A 3.7 kg medical head tilts on a fork that straddles an aluminium upright. A hand lever squeezes the fork's two faces onto the upright with 3 kN, and friction must then hold the head. Its weight turns the joint with 8 N m, and we want twice that held.

You design the lining, one for each side of the upright. Its seat is a round recess, 38.1 mm wide and 1 mm deep, with a 12 mm bush in the middle. An aluminium cheek rubs on one lining and a 38 mm stainless pad on the other. Metal must never meet metal: leave at least 1 mm between upright and fork when new, plus some wear.

The joint runs dry, and is tilted a few times a day. Nothing magnetic may be used here. 200 a year.

Holding 16 N m with 3 kN on two faces calls for friction at a large radius. I therefore make the lining a ring, 38 mm outside and 28 mm inside, so that all pressure acts near the rim. At a friction of 0.2 it holds 2 x 3,000 x 0.2 x 16.3 mm = 19.6 N m. A full disc down to the bush would manage only about 15 N m.

The rubbing face is 471 mm², so the pressure is 6.4 MPa. Phenolic laminate bears that dry, rubs steadily on metal and is not magnetic.

At 2.5 mm thick, the ring stands 1.5 mm out of its seat: 1 mm of gap and 0.5 mm to wear. It is bonded in, with 0.1 mm of play on the diameter for the adhesive.

It is turned and drilled from rod, parted off, and its second face skimmed flat. A 0.4 mm chamfer breaks the outer edge.

The model, in build123d:

```python
"""Friction disc."""

import math
from build123d import *

DISC_D = 38
DISC_BORE = 28
DISC_T = 2.5


def outline(corners):
    """A closed outline from (u, v) or (u, v, radius) corners."""
    points, bends = [Vector(*c[:2]) for c in corners], []
    for k, point in enumerate(points):
        r = corners[k][2] if len(corners[k]) > 2 else 0
        a, b = (points[k - 1] - point).normalized(), (points[(k + 1) % len(points)] - point).normalized()
        half = math.radians(a.get_angle(b)) / 2
        bends.append([point + a * (r / math.tan(half)), point + (a + b).normalized() * (r / math.sin(half) - r), point + b * (r / math.tan(half))] if r else [point])
    edges = []
    for bend, following in zip(bends, bends[1:] + bends[:1]):
        if len(bend) > 1:
            edges.append(Edge.make_three_point_arc(*bend))
        edges.append(Edge.make_line(bend[-1], following[0]))
    face = Face(Wire(edges))
    return face if face.normal_at().Z > 0 else -face


def turned(profile):
    """Revolves (diameter, z) corners about z."""
    revolve(Plane.XZ * outline([(d / 2, *rest) for d, *rest in profile]), Axis.Z)


FRICTION_DISC = [(DISC_BORE, 0), (DISC_D, 0), (DISC_D, DISC_T - 0.4), (DISC_D - 0.8, DISC_T), (DISC_BORE, DISC_T)]
profile = FRICTION_DISC

with BuildPart() as p:
    turned(profile)

result = p.part
```
